- Keeps dust off the polished fibre ends of an unplugged connector. No sealing is asked.
- Datum: the front face of the connector's nose, lengths rearward from it.
- Nose: 9.54 mm across round flanks, 4.94 between flats, edges chamfered 0.3.
- Key on one flat only: 2.5 wide, top 3.17 from the axis, 0.3 to 7.4 mm. The cap must go on either way up.
- Ferrule: 6.4 x 2.45, standing 1.1 mm ahead of the nose. Nothing may touch its face, even if the cap is pushed hard.
- At 7.5 mm a spring-loaded sleeve, 12.5 x 7.6 mm, faces the cap; it gives way under about 3 N.
- Put on and pulled off with two fingers, many times, without falling off in a bag.
- 500,000 a year, as cheap as possible.

Cheap and often reused points to PP, moulded on a single core.

The pocket is 9.69 x 5.24 mm just inside the mouth, with 0.5° of draft per side. Keyways 4.3 mm wide above and below take the key either way up, with 0.7 mm of wall left outside them.

A drafted pocket alone would hold loosely or jam, so four low ribs do the gripping. They begin 4.5 mm inside and press the nose's flats by 0.05 to 0.07 mm each. The first part of the push is free.

Seated against the sleeve, the ferrule's face is 8.6 mm deep. The pocket runs straight to 9.8 mm and then narrows into a hollow end. If the cap is forced and the sleeve gives way, the key meets the end of its keyway at about 8 mm of nose depth, and the face is still 0.6 mm short of the narrowing.

A cross rib, 7 x 1.4 x 0.6 mm, gives the fingers a hold.

The model, in CadQuery:

```python
"""Dust cap. X = 0 is its mouth, 7.5 mm behind the nose's front when seated; the pocket runs forward from it, toward -X."""

import math

import cadquery as cq

DRAFT = 0.5
PLAY = 0.2
NOSE_D, NOSE_H, NOSE_L = 9.54, 4.94, 7.7
KEY_H = 0.7
KEY_TOP = NOSE_H / 2 + KEY_H
CAP_L, CAP_W, CAP_H = 10.3, 11.2, 8
CAP_TIP_L, CAP_TIP_W, CAP_TIP_H = 4, 3.2, 3
CAP_RIB_X, CAP_RIB_L, CAP_RIB_W, CAP_RIB_H = 6, 1.4, 7, 0.6
CAP_STEP, CAP_KEYWAY_W, CAP_GATE_X = 0.3, 4.3, 2.4
CAP_SEAM = [(0, -5), (-5.4, -4.4)]
CAP_DEPTH, CAP_HOLLOW_L = 9.8, 3.5
CAP_GRIP, CAP_GRIP_X, CAP_GRIP_Y, CAP_GRIP_W = 0.1, 4.5, 2.8, 0.5  # four ribs, this much tight on the nose


def cap_pocket():
    """Takes the IEC 61754-7 nose either way up; four low ribs grip its flats."""
    width, height = NOSE_D + 0.15, NOSE_H + 0.3
    narrowing = 2 * CAP_DEPTH * math.tan(math.radians(DRAFT))
    pocket = cq.Workplane("YZ").rect(width, height).extrude(-CAP_DEPTH, taper=DRAFT)
    tip = (  # hollow end
        cq.Workplane("YZ", origin=(-CAP_DEPTH, 0, 0))
        .rect(width - narrowing, height - narrowing)
        .workplane(offset=-CAP_HOLLOW_L)
        .rect(CAP_TIP_W - 0.6, CAP_TIP_H - 0.6)
        .loft()
    )
    keyway = cq.Workplane("YZ").rect(CAP_KEYWAY_W, 2 * KEY_TOP + PLAY).extrude(-NOSE_L, taper=DRAFT)
    step = cq.Workplane(origin=(-CAP_STEP / 2, 0, 0)).box(CAP_STEP, width + 0.1, 2 * KEY_TOP + PLAY)
    pocket = pocket.union(tip).union(keyway).union(step)

    crest, end = (NOSE_H - CAP_GRIP) / 2, -CAP_DEPTH - 1
    grips = (
        cq.Workplane("XZ")
        .polyline([(-CAP_GRIP_X, height / 2), (end, height / 2), (end, crest - 0.05), (-CAP_GRIP_X - 1, crest)])
        .close()
        .extrude(CAP_GRIP_W / 2, both=True)
        .mirror("XY", union=True)
    )
    for y in (-CAP_GRIP_Y, CAP_GRIP_Y):
        pocket = pocket.cut(grips.translate((0, y, 0)))
    return pocket


cap = (
    cq.Workplane("XY")
    .polyline([
        (0, -CAP_W / 2),
        (0, CAP_W / 2),
        (-CAP_L, CAP_W / 2),
        (-CAP_L - CAP_TIP_L, CAP_TIP_W / 2),
        (-CAP_L - CAP_TIP_L, -CAP_TIP_W / 2),
        (-CAP_L, -CAP_W / 2),
    ])
    .close()
    .extrude(CAP_H / 2, both=True, taper=DRAFT)
)

slopes = (  # slopes of the tapered end
    cq.Workplane("XZ")
    .polyline([(-CAP_L, CAP_H / 2), (-CAP_L - CAP_TIP_L, CAP_H / 2), (-CAP_L - CAP_TIP_L, CAP_TIP_H / 2)])
    .close()
    .extrude(CAP_W, both=True)
    .mirror("XY", union=True)
)
cap = cap.cut(slopes)

rib = (  # grip rib
    cq.Workplane("XY", origin=(-CAP_RIB_X, 0, CAP_H / 2))
    .rect(CAP_RIB_L, CAP_RIB_W)
    .extrude(CAP_RIB_H, taper=DRAFT)
)
cap = cap.union(rib)

# ring and dimple at the gate
gate = (-CAP_GATE_X, -CAP_W / 2, 0)
ring = cq.Workplane("XZ", origin=gate).circle(0.65).circle(0.35).extrude(-0.1)
dimple = cq.Workplane("XZ", origin=gate).circle(0.15).extrude(-0.1)
cap = cap.cut(ring).cut(dimple)

seam = (  # fine seam from the mouth toward the rib
    cq.Workplane("XY", origin=(0, 0, CAP_H / 2))
    .polyline(CAP_SEAM + [(x, y - 0.1) for x, y in CAP_SEAM[::-1]])
    .close()
    .extrude(0.05, both=True)
)
cap = cap.cut(seam)

result = cap.cut(cap_pocket())
```
